- Side member under the roof of a small welded instrument cabin that carries a 0.9 kg lidar and camera. The lidar must not shift as the vehicle shakes, at up to 1.5 g.
- Datum: the rail's rear end, at its top face.
- An upright post of 20 mm square tube stands under the rear end, flush with it; the post's top is 20 mm below the roof sheet.
- A post of the same tube supports the other end. Its outer face leans 33 degrees from upright, and a flat panel covers this face up to the roof. The panel's plane meets the roof 357 mm from the datum, and lies further out below.
- Two cross members of the same tube join the rails.
- Yearly need: 40.

The two posts leave exactly 20 mm under the roof, so the rail is the same 20 mm square tube and lies on top of both. In S235 with a 1.2 mm wall it is far stiffer than the load needs: 14 N in the middle of the span bends it by about a hundredth of a millimetre.

The end at the leaning post is what needs thought. A square cut would either poke through the panel or leave a gap behind it. I saw it at 33 degrees, so that the cut face carries on the post's outer face and the panel lies flat on both. The rail is then 357 mm long on top, 370 mm below and 364 mm along its middle.

The rear end stays square and flush with its post. Sawing is the only work before welding.

CAD program (FreeCAD, mm):

```python
"""Roof rail, along X. The origin is halfway along its middle line; the rear end is at +X and the top face at +Y."""

import math
import FreeCAD as App
import Part
from FreeCAD import Vector

HULL_TOP = 387
GASKET_GAP = 2
LID_T = 3
DECK = HULL_TOP + GASKET_GAP + LID_T
TUBE = 20
TUBE_WALL = 1.2
TUBE_R = 1.5
BOX_H, ROOF_Z = 140, 764
BOX_TOP = DECK + BOX_H
CABIN_BACK = 200
LEAN, LEAN_FOOT = 33, -308
ROOF_FRONT = LEAN_FOOT + (ROOF_Z - BOX_TOP) * math.tan(math.radians(LEAN))

length = CABIN_BACK - ROOF_FRONT + TUBE / 2 * math.tan(math.radians(LEAN))


def rounded_bar(size, radius):
    bar_l = length + 2 * TUBE
    bar = Part.makeBox(bar_l, size, size, Vector(-bar_l / 2, -size / 2, -size / 2))
    return bar.makeFillet(radius, [e for e in bar.Edges if e.Length > length])


tube = rounded_bar(TUBE, TUBE_R).cut(rounded_bar(TUBE - 2 * TUBE_WALL, TUBE_R - TUBE_WALL))

# Side outline with the mitred front end and the square rear end
mitre = TUBE * math.tan(math.radians(LEAN))
outline = Part.makePolygon([
    Vector(-length / 2 - mitre, -TUBE, -TUBE),
    Vector(length / 2, -TUBE, -TUBE),
    Vector(length / 2, TUBE, -TUBE),
    Vector(-length / 2 + mitre, TUBE, -TUBE),
    Vector(-length / 2 - mitre, -TUBE, -TUBE),
])
tube = tube.common(Part.Face(outline).extrude(Vector(0, 0, 2 * TUBE)))

result = tube
Part.show(result)
```
